The grip of a hand crank has to spin freely while its fixing screw stays fully tight. This part sits between the two. Lengths are from the outer face of a washer that lies on the crank arm.

- Washer: 16 mm outside, 8.4 mm bore, 1.6 mm thick.
- Crank arm: 10 mm thick, with an M8 thread right through.
- Screw: M8 x 70 cap screw, head 13 mm in diameter and 8 mm high. It enters from the outer end and clamps this part to the arm.
- Grip: a 12 mm bore, 55 mm long from the washer, then a recess 16 mm in diameter and 20.5 mm deep. It must not come off, and the screw's head must stay inside the recess.
- Load: up to 200 N across the grip's middle, 38 mm from the washer.
- Dry workshop, no regular oiling.
- 4,000 a year.

If the screw clamped the grip itself, the grip could not turn. A flanged steel sleeve takes the clamping instead. Its body is 55.6 mm long against the grip's 55 mm, so 0.6 mm of end play remains however tight the screw is.

The body is 11.7 mm in diameter, 0.3 mm less than the grip's bore. A 15 mm flange overlaps the ledge in the recess by 1.5 mm all round and holds the grip on. At 3 mm thick it brings the sleeve to 58.6 mm. With the washer, that leaves 9.8 mm of the M8 x 70 in the 10 mm arm.

The 8.5 mm bore passes the screw. At the foot, 200 N x 38 mm on a section modulus of 113 mm³ is 67 MPa. Over the sleeve's 51 mm², 3.4 kN of screw tension keeps that joint closed, which an M8 gives easily.

Every surface is round about one axis, so it is turned from free-cutting steel, then zinc plated.

CAD program (OpenSCAD, mm):

```openscad
// Grip spindle. A flanged sleeve, which its screw clamps to the arm over a washer.

$fn = 96;

grip_l = 75.5;
grip_bore = 12;
grip_sink = 20.5;
grip_play = 0.3;
spindle_d = grip_bore - grip_play;
spindle_l = grip_l - grip_sink + 2 * grip_play;
spindle_head_d = 15;
spindle_head_h = 3;
spindle_bore = 8.5;

eps = 0.01;

difference() {
    union() {
        cylinder(d = spindle_d, h = spindle_l + eps);
        translate([0, 0, spindle_l])
            cylinder(d = spindle_head_d, h = spindle_head_h);
    }
    translate([0, 0, -eps])
        cylinder(d = spindle_bore, h = spindle_l + spindle_head_h + 2 * eps);
}
```
